- Ends a robot's leg tube, and joins it to a flat sheet at hip or foot; one design serves both.
- Datum: the tube's axis at the flange; x across, y to the rear.
- Tube: steel, 20 mm outside, leaning 5° fore and aft. Cables run through it.
- The sheets have 5.5 mm holes at x = ±20, y = 7 and 26. Only their far side can be reached with a tool.
- At the hip it stands in an opening of the torso's floor, 57 wide behind y = -2 and narrowing to 25 at its front edge, y = -16.
- At the foot it must pass an opening 60 wide and 52 long, centred at y = 10, with 5 mm corners.
- Moment: 12.6 N m fore and aft, from a push on the robot's head.
- Yearly need: 8,000.

The screws come from the far side, so the flange itself must hold the thread. It is cut from 5 mm mild steel and tapped M5, which gives one diameter of thread and welds to the tube. When the head is pushed back, the flange pivots on its rear edge at y = 34. The front screws then carry about 12,600 x 27/(2 x (27² + 8²)) = 210 N each, little for M5.

The outline is 56 mm wide and runs from y = -15 to 34, so it passes the foot's opening. The hip's opening narrows toward the front, so the sides run in to x = 12 at the front edge.

The middle hole is 20.8 mm, so that the leaning tube enters. The plate is symmetrical about x = 0, and serves left and right. A bay is cut into its rear edge.

The model, in build123d:

```python
"""Leg flange."""

from build123d import *

THICK_PLATE = 5
TUBE_D = 20
FLANGE_EDGE = [(12, -15), (28, -1), (28, 34), (13, 34), (9, 17)]
FLANGE_HOLES = [(x, y) for x in (-20, 20) for y in (7, 26)]


def both_sides(points):
    """A closed outline from its half at +x."""
    return [*points, *[(-x, y) for x, y in reversed(points) if x]]


with BuildPart() as flange:
    with BuildSketch() as flat:
        Polygon(*both_sides(FLANGE_EDGE), align=None)
        fillet(flat.vertices(), 5)
        Circle(TUBE_D / 2 + 0.4, mode=Mode.SUBTRACT)
        with Locations(*FLANGE_HOLES):
            Circle(2.5, mode=Mode.SUBTRACT)
    extrude(amount=THICK_PLATE)

result = flange.part
```
